- Carries a lamp's head, about 0.25 kg, on a friction ball joint, and leads two wires through it.
- Datum: the ball's centre, z = 0, with z toward the head.
- Housing of plated steel: spherical seat 12.6 mm, outside 16 mm across, front face 8 mm from the centre with its edge rounded 4 mm. It has a slot 7 mm wide, in which the neck swings 90 degrees between end walls 5 mm from the centre. A spring loads the ball with 334 N.
- Head: a 14 mm collar with 10.1 mm bore, then plates with key holes 10.4 x 7.2 mm. The stack is 8.95 mm thick, plus a 0.9 mm toothed washer and an M10x1 nut 4 mm high, tightened to 3 N m.
- Wires: two, 1.8 mm across, side by side along the tilt's axis; their path's centreline bends at 9 mm radius or more at 80 degrees of tilt.
- Greased joint, indoors. Quantity: 20,000 a year.

Brass runs well against the plated seat and turns and mills fast, so the whole piece is one brass turning with milled flats and wireway.

The ball is 12.5 mm. The neck is 10 mm, so that it meets the slot's ends at the right angles. Flats 6.9 mm apart run from neck to tail: in the slot they stop the head spinning, and in the key holes they locate its plates.

An 11.5 mm shoulder at z = 10 seats the collar at least 1 mm clear of the housing. The flats cut the shoulder too, so it still passes the 7 mm slot at assembly. The tail ends at z = 25, about 1 mm past the nut. At 3 N m the nut pulls roughly 1,500 N, some 45 MPa in the flatted, bored thread.

The bore is 5 mm. Toward the ball it opens into a slot curved at 9 mm on its centreline, so the wires swing without a sharp bend. The ball's rear mouth flares to 7 mm.

The part in OpenSCAD (millimetres):

```openscad
// Knuckle.

$fn = 96;
eps = 0.01;

LEAD_BEND = 9;
LAMP_THREAD = 10;
CHAMFER = 0.6;  // lead-ins
EDGE = 0.2;     // broken edges
WIRE_BORE = 5;
PLAY = 0.05;
BALL_D = 12.5;
SLOT_W = 7;
TILT_TO = 80;
FLATS = SLOT_W - 2 * PLAY;
NECK_D = LAMP_THREAD;
NECK_END = 8.4;
SHOULDER_D = 11.5;  // the shoulder seats the collar, and still passes the slot
TAIL_END = 25;
BELL_D = 7;
SWEEP_Z = LEAD_BEND * tan(TILT_TO / 2);  // where the wireway starts to curve
COLLAR_Z = 10;

neck = NECK_D / 2;
shoulder = SHOULDER_D / 2;
ball = BALL_D / 2;
bore = WIRE_BORE / 2;
bell_z = -sqrt(pow(BALL_D, 2) - pow(BELL_D, 2)) / 2;  // where the bell mouth meets the ball

module body() {
    rotate_extrude()
        polygon([
            [0, 0], [neck, 0], [neck, NECK_END],
            [shoulder, NECK_END + shoulder - neck], [shoulder, COLLAR_Z], [neck, COLLAR_Z],
            [neck, TAIL_END - CHAMFER], [neck - CHAMFER, TAIL_END], [0, TAIL_END]
        ]);
    sphere(r = ball);
}

// wire bore, countersunk at the tail and belled at the ball
module wireway() {
    rotate_extrude()
        polygon([
            [0, -ball - eps], [BELL_D / 2 + bell_z + ball + eps, -ball - eps],
            [bore, bell_z + BELL_D / 2 - bore],
            [bore, TAIL_END - 2 * EDGE],
            [bore + 2 * EDGE + eps, TAIL_END + eps], [0, TAIL_END + eps]
        ]);
}

// flats that run in the slot
module flats() {
    for (side = [-1, 1])
        translate([0, side * (FLATS + BALL_D) / 2,
                   sqrt(pow(BALL_D, 2) - pow(NECK_D, 2)) / 2 + TAIL_END / 2])
            cube([BALL_D, BALL_D, TAIL_END], center = true);
}

// the leads swing in this slot; its roof curves out of the bore without an edge
module lead_slot() {
    intersection() {
        translate([LEAD_BEND, 0, SWEEP_Z])
            rotate([-90, 0, 180])
                rotate_extrude(angle = 90)
                    hull()
                        for (x = [LEAD_BEND, LEAD_BEND + BALL_D])
                            translate([x, 0])
                                circle(r = bore);
        translate([0, -BALL_D / 2, -BALL_D])
            cube([BALL_D, BALL_D, 2 * BALL_D]);
    }
}

// blunts the roof's lip
module lip() {
    translate([shoulder, -BALL_D / 2, -BALL_D / 2])
        cube(BALL_D);
}

module knuckle() {
    difference() {
        body();
        wireway();
        flats();
        lead_slot();
        lip();
    }
}

knuckle();
```
